- Links the fourth and fifth axes of a robot's wrist and encloses the bevel gears of the fifth and sixth in oil.
- Datum: where the arm axis meets the cross axis.
- Bought reducers bolt to it 240 mm behind the datum and 54 mm to one side. Each offers a 70 mm spigot, 3.5 mm high, twelve M8 on a 100 mm circle and an 8 mm pin on that circle.
- On the other side, 56 mm out: a 72 × 12 bearing and a 72 × 7 seal.
- A 25 mm shaft on the arm axis runs in two 47 × 12 bearings, at −236 to −224 and −60 to −48 mm.
- Bevel gears up to 63 mm across meet at the datum. A cap closes a 68 mm bore in front, 34 to 52 mm ahead.
- The forked hand swings ±125° about the cross axis: it clears 66 mm around that axis and comes within 47 mm of the arm axis. About a degree past either end, a buffer on the hand meets the neck's tube some 100 mm behind the datum.
- For zeroing, an M8 gauge on the neck, 82 mm off the arm axis on the cross reducer's side, points back at a notch in the other reducer's case, 244 mm behind the datum. Its pin reaches 25 mm and rests 6 mm short of the notch. A second gauge, in the hand, points at the neck's opposite flank, 84 mm behind the datum.
- Peak 1.8 kNm in bending and in torsion. 300 a year.

The reducers hold by friction. In iron each M8 can be tightened to 24 kN: 12 × 24 × 0.15 × 0.05 m = 2.16 kNm, above the 1.8 asked. Aluminium threads at 16 kN would give 1.44 and slip, so the neck is ductile iron.

The tube between the ends is 86 mm across, which leaves 4 mm to the fork. Cored to 56 mm, it sees 1.8 kNm / 51,200 mm³ = 35 MPa in bending. The head around the gears has a radius of 62.5 mm at its widest and swings clear by 3.5. Inside, it is bored 66 for the gears.

All this is one cored sand casting, since bearings and reducer faces must stay true to one another. It is milled, bored and drilled from five sides. A plugged hole in the top takes the oil. A lug at the rear holds a gauge for zeroing the fourth axis, and a small notch in the flank serves the fifth.

The part in CadQuery (millimetres):

```python
"""Wrist neck."""

import math
import cadquery as cq

PITCH = {3: 0.5, 4: 0.7, 5: 0.8, 6: 1.0, 8: 1.25, 10: 1.5, 12: 1.75, 16: 2.0, 20: 2.5, 24: 3.0}
TAP_DRILL = {3: 2.5, 4: 3.3, 5: 4.2, 6: 5, 8: 6.8, 10: 8.5, 12: 10.2, 16: 14, 20: 17.5, 24: 21}
STOCK, DRAFT = 3, 1.2  # machining allowance of the castings, and the draft of their lugs
RING_PRESS = 0.01
LEAD_IN = 0.8  # chamfer of seats and shaft ends


def polar(radius, angle):
    return radius * math.cos(math.radians(angle)), radius * math.sin(math.radians(angle))


def circle(count, diameter):
    """Evenly spaced points that straddle the X axis."""
    return [polar(diameter / 2, (k + 0.5) * 360 / count) for k in range(count)]


class Screws:
    """Screws of one joint: the points lie on the tapped face, and the heads bear one grip above it."""

    def __init__(self, size, length, grip, points):
        self.size = size
        self.length = length
        self.grip = grip
        self.points = points

    @property
    def depth(self):
        return math.ceil(self.length - self.grip + 2 * PITCH[self.size])


A4_FLANGE, A4_FLANGE_FROM, A4_BODY = 184, 4, 144
A4_CARRIER_SCREWS = Screws(8, 80, 67, circle(12, 100))
A5_CARRIER_SCREWS = Screws(8, 90, 78, circle(12, 100))
CARRIER_DOWEL, DOWEL_AT = 8, (50, 0)
CARRIER_SINK = 4
WRIST_SPIGOT = 70
DOWEL_DEPTH = 15
BEARINGS = {"6005": (25, 47, 12), "6910": (50, 72, 12)}
BEARING_SEATS = {name: (outside - RING_PRESS, width) for name, (_, outside, width) in BEARINGS.items()}
PLUG_SIZE = 16
PLUG_PITCH = 1.5
PLUG_THREAD = 14
SWING_SEAL = (50, 72, 7)
CARTRIDGE = 8
CARTRIDGE_TAPPED = 23
CARTRIDGE_GAP = 6  # at rest the pin clears the other link by twice what a cast face strays, or more
CARTRIDGE_REACH = 25
CARTRIDGE_DRILLED = CARTRIDGE_REACH + 2
ZERO_NOTCH = 6
A5_NOTCH_X, ZERO_LUG = -84, 26
NECK_LENGTH = 240
NECK = [(-NECK_LENGTH, 62), (-216, 62), (-150, 43), (-20, 43)]  # x, radius
KNUCKLE_R = 62
KNUCKLE_Y = (-54, 56)
NECK_BORE = 38
KNUCKLE_ROOM = 66
CAP = (68, 18)
LARGE_MITRE_BACK, SMALL_MITRE_BACK = 48, 34  # from the apex to the back of the shim behind its hub
PLUG_DEPTH = 34
A4_SEAT = cq.Plane((-NECK_LENGTH, 0, 0), xDir=(0, 1, 0), normal=(-1, 0, 0))
A5_SEAT = cq.Plane((0, KNUCKLE_Y[0], 0), xDir=(1, 0, 0), normal=(0, -1, 0))
CARTRIDGE_SEAT = (-NECK_LENGTH - A4_FLANGE_FROM + CARTRIDGE_GAP + CARTRIDGE_REACH, -(A4_FLANGE + A4_BODY) / 4, 0)


def about_x(points):
    """Revolves a profile of (x, radius) about the X axis."""
    return cq.Workplane("XY").polyline(points).close().revolve(360, (0, 0, 0), (1, 0, 0))


def about_y(points, origin=(0, 0, 0)):
    """Revolves a profile of (radius, height) about the Y direction through the origin."""
    return cq.Workplane("XY", origin=origin).polyline(points).close().revolve(360, (0, 0, 0), (0, 1, 0))


def tapped(body, seat, screws):
    """Blind threads, drilled two pitches deeper than they are tapped."""
    return (body.copyWorkplane(cq.Workplane(seat)).pushPoints(screws.points)
            .cboreHole(TAP_DRILL[screws.size], screws.size, screws.depth, screws.depth + 2 * PITCH[screws.size]))


def neck_outside():
    tube = (about_x([(NECK[0][0], 0), *NECK, (NECK[-1][0], 0)])
            .edges(cq.NearestToPointSelector((NECK[1][0], 0, 0))).fillet(15)
            .edges(cq.NearestToPointSelector((NECK[2][0], 0, 0))).fillet(80))

    low, high = KNUCKLE_Y[0] - STOCK, KNUCKLE_Y[1] + STOCK
    knuckle = (about_y([(0, low), (KNUCKLE_R - 1, low), (KNUCKLE_R + 0.5, 0), (KNUCKLE_R - 1, high), (0, high)])
               .edges(cq.NearestToPointSelector((0, high, 0))).fillet(12))
    machined = cq.Workplane(A5_SEAT).circle(KNUCKLE_R + 3).extrude(KNUCKLE_Y[0] - KNUCKLE_Y[1])
    knuckle = knuckle.intersect(machined)

    # lug of the A4 cartridge
    x, y, _ = CARTRIDGE_SEAT
    root = NECK[0][1] - 20
    grown = (-y - root) * math.tan(math.radians(DRAFT))
    profile = (cq.Sketch().rect(ZERO_LUG - 4 + 2 * grown, ZERO_LUG - 2 + 2 * grown)
               .vertices().fillet(4 + grown))
    lug = (cq.Workplane("XZ", origin=(x - ZERO_LUG / 2, -root, 0))
           .placeSketch(profile).extrude(11 - y - root, taper=DRAFT))
    return tube.union(knuckle).union(lug)


def neck_room():
    """The bore along the neck, with its spigot seat, bearing seats and cap seat."""
    end, bore, spigot = -NECK_LENGTH, NECK_BORE / 2, WRIST_SPIGOT / 2
    seat, width = BEARING_SEATS["6005"]
    r = seat / 2
    sunk, back = end + CARRIER_SINK, 2 - LARGE_MITRE_BACK
    return about_x([
        (end, 0), (end, spigot + LEAD_IN), (end + LEAD_IN, spigot), (sunk, spigot),
        (sunk, r + LEAD_IN), (sunk + LEAD_IN, r), (sunk + width, r), (sunk + width, bore),
        (end + 24, bore), (end + 40, bore + 9), (-84, bore + 9), (-68, bore),
        (back - width - 2, bore), (back - width - 2, r), (back - LEAD_IN, r), (back, r + LEAD_IN),
        (back, KNUCKLE_ROOM / 2), (SMALL_MITRE_BACK, KNUCKLE_ROOM / 2),
        (SMALL_MITRE_BACK, CAP[0] / 2), (SMALL_MITRE_BACK + CAP[1] + 15, CAP[0] / 2),
        (SMALL_MITRE_BACK + CAP[1] + 15, 0)])


neck = neck_outside().cut(neck_room())

# spigot seat and trunnion seat of the knuckle
low, high = KNUCKLE_Y
room = (KNUCKLE_ROOM - 1) / 2
r = WRIST_SPIGOT / 2
neck = neck.cut(about_y([(0, low), (r + LEAD_IN, low), (r, low + LEAD_IN), (r, low + CARRIER_SINK),
                         (room, low + CARRIER_SINK), (room, -12), (0, -12)]))
r = BEARING_SEATS["6910"][0] / 2
depth = BEARINGS["6910"][2] + SWING_SEAL[2] + 1
neck = neck.cut(about_y([(0, high), (r + LEAD_IN, high), (r, high - LEAD_IN), (r, high - depth),
                         (room, high - depth), (room, 12), (0, 12)]))

for seat, screws in ((A4_SEAT, A4_CARRIER_SCREWS), (A5_SEAT, A5_CARRIER_SCREWS)):
    neck = tapped(neck, seat, screws)
    neck = neck.copyWorkplane(cq.Workplane(seat)).pushPoints([DOWEL_AT]).hole(CARRIER_DOWEL, DOWEL_DEPTH)

# plugged hole
neck = (neck.copyWorkplane(cq.Workplane("XY", origin=(0, 0, KNUCKLE_R + 1))).pushPoints([(0, 0)])
        .cboreHole(PLUG_SIZE - PLUG_PITCH, PLUG_SIZE, PLUG_THREAD + 1, PLUG_DEPTH + 2))

# cartridge hole
neck = (neck.copyWorkplane(cq.Workplane("YZ", origin=CARTRIDGE_SEAT)).pushPoints([(0, 0)])
        .cboreHole(TAP_DRILL[CARTRIDGE], CARTRIDGE, CARTRIDGE_TAPPED, CARTRIDGE_DRILLED))

# zeroing notch
r = ZERO_NOTCH / 2
neck = neck.cut(about_y([(0, 1), (r, 1), (r, -1), (0, -1 - r / math.tan(math.radians(59)))],
                        (A5_NOTCH_X, NECK[-1][1], 0)))

result = neck
```
